Disposable syringes with 16 to 33 mm barrels lie in this holder on a bench pump, parallel to the lead screw and as low as possible, their flanges pushing its right face left with up to 200 N. From that face and the screw's axis (x right, y back, z up), M3 ties enter 9.2 mm at y 13, z 6.5 and y 16.5, z -2; a 4.95 mm rod at y -21, z -4.5 works a 12.8 x 6.5 x 5.8 mm lever microswitch at x -13.5, y -13.3 (two M2 screws, 6.5 mm apart) and must stop dead 8.3 mm in; an M4 clamp screw at x -15, y 23.5 pulls up with 50 N and dips to z -13. A 48 mm base tongue at z -16, over a deck at z -21, has M3 threads at (-56.5, 21/-10), (-8.5, 21) and (-23.5, -10), and a 15 mm cable hole at (-11, 4); the case ends at x -61, reagent and ethanol run over it, and 500 are needed yearly.

The V is 120° wide, which puts the largest barrel's axis 31 mm above the screw and the smallest 21 mm. A 90° V with its point at the same height would lift the largest 4 mm more. A 3 mm slot along the bottom spares the cutter a sharp corner.

The block is milled from 6061 and anodised black. The base screws' heads are sunk, since two of them lie under the V and must clear the barrel. The clamp's M4 thread is 12 mm long, with a 4.5 mm bore below it for the screw to run down into.

The switch sits in a closed bay, 18 x 34 mm and 14.4 mm deep, cut from below. At least 1.6 mm of block rests on the base round it, against drips. The stop rod's 6.5 mm bore breaks into this bay but leaves a ledge at 8.3 mm, which the rod meets before it can crush the switch. Skirts beside the tongue cover the joint with the base.

The model, in CadQuery:

```python
"""V-block."""

import math
import cadquery as cq

M3_LOOSE = 3.8
AXIS_RISE = 21
HALF, BASE_T = 27.5, 5
BASE_TOP = BASE_T - AXIS_RISE
TONGUE = 24
STOP_AT = (-21, -4.5)
STOP_CLEAR = 6.5
TIES = [(13, 6.5), (16.5, -2)]
BLOCK_L = 60.5
BLOCK_TOP = 20.5
VEE_W, VEE_ANGLE, VEE_SLOT, VEE_FLOOR = 29, 120, 3, 11.5  # barrels of 16 to 33
VEE_Z = BLOCK_TOP - VEE_W / 2 / math.tan(math.radians(VEE_ANGLE / 2))
BLOCK_SCREWS = [(-56.5, 21), (-8.5, 21), (-56.5, -10), (-23.5, -10)]
BLOCK_SEAT, CAP_SINK_D = 4.5, 6
SKIRT, CHANNEL = 0.2 - AXIS_RISE, 2 * TONGUE + 0.6
BAY, BAY_AT, BAY_R, BAY_TOP = (18, 34), (-11, -5), 4.5, -1.6  # room for the stop switch, walled off from the joint under the V
SWITCH_AT = (-13.5, -13.3)
SWITCH_HOLES = 6.5
STOP_SEAT = 8.3  # the stop rod presses the lever end on, and meets this floor before it can crush the switch
POST_AT = (-15, 23.5)
POST_D = 4
POST_THREAD = 12


def steps(*corners):
    """Half the section of a turned piece, from (diameter, z) corners."""
    return cq.Workplane("XZ").polyline([(d / 2, z) for d, z in corners]).close()


def tapped(size, depth, core):
    """A blind thread to its depth, with the drilled hole three pitches deeper."""
    end = depth + 3 * (size - core)
    section = steps((0, 0), (size, 0), (size, -depth), (core, -depth), (core, -end), (0, -end - 0.3 * core))
    return section.revolve(360, (0, 0), (0, 1)).val()


def saddle(half, top):
    """A section that stands astride the base's tongue."""
    return (
        cq.Workplane("YZ")
        .polyline([
            (-half, SKIRT), (-CHANNEL / 2, SKIRT), (-CHANNEL / 2, BASE_TOP), (CHANNEL / 2, BASE_TOP),
            (CHANNEL / 2, SKIRT), (half, SKIRT), (half, top), (-half, top),
        ])
        .close()
    )


tie, fixing = tapped(3, 10, 2.5), tapped(2, 5, 1.6)

vee = (
    cq.Workplane("YZ")
    .polyline([(0, VEE_Z), (VEE_W / 2, BLOCK_TOP), (-VEE_W / 2, BLOCK_TOP)])
    .close()
    .extrude(-BLOCK_L)
)
slot = (
    cq.Workplane("YZ")
    .center(0, VEE_FLOOR + BLOCK_TOP / 2)
    .rect(VEE_SLOT, BLOCK_TOP)
    .extrude(-BLOCK_L)
)
bay = (
    cq.Workplane("XY", origin=(*BAY_AT, BAY_TOP))
    .rect(*BAY)
    .extrude(BASE_TOP - BAY_TOP)
    .edges("|Z")
    .fillet(BAY_R)
)
block = saddle(HALF, BLOCK_TOP).extrude(-BLOCK_L).cut(vee).cut(slot).cut(bay)

block = (
    block.copyWorkplane(cq.Workplane("XY", origin=(0, 0, BLOCK_TOP)))
    .pushPoints(BLOCK_SCREWS)
    .cboreHole(M3_LOOSE, CAP_SINK_D, BLOCK_TOP - BLOCK_SEAT)
)

# the post's clearance bore also relieves the inside of the skirt
post = cq.Workplane("XY", origin=(*POST_AT, SKIRT))
block = block.cut(post.circle(POST_D / 2 + 0.25).extrude(BLOCK_TOP - POST_THREAD - SKIRT))
block = block.cut(post.circle(POST_D / 2).extrude(BLOCK_TOP - SKIRT))

stop = cq.Workplane("YZ").moveTo(*STOP_AT).circle(STOP_CLEAR / 2).extrude(-STOP_SEAT)
ties = cq.Workplane("YZ").pushPoints(TIES).eachpoint(lambda loc: tie.moved(loc), True)
fixings = (
    cq.Workplane(cq.Plane(origin=(*SWITCH_AT, BAY_TOP), xDir=(1, 0, 0), normal=(0, 0, -1)))
    .rarray(1, SWITCH_HOLES, 1, 2)
    .eachpoint(lambda loc: fixing.moved(loc), True)
)

result = block.cut(stop).cut(ties).cut(fixings)
```
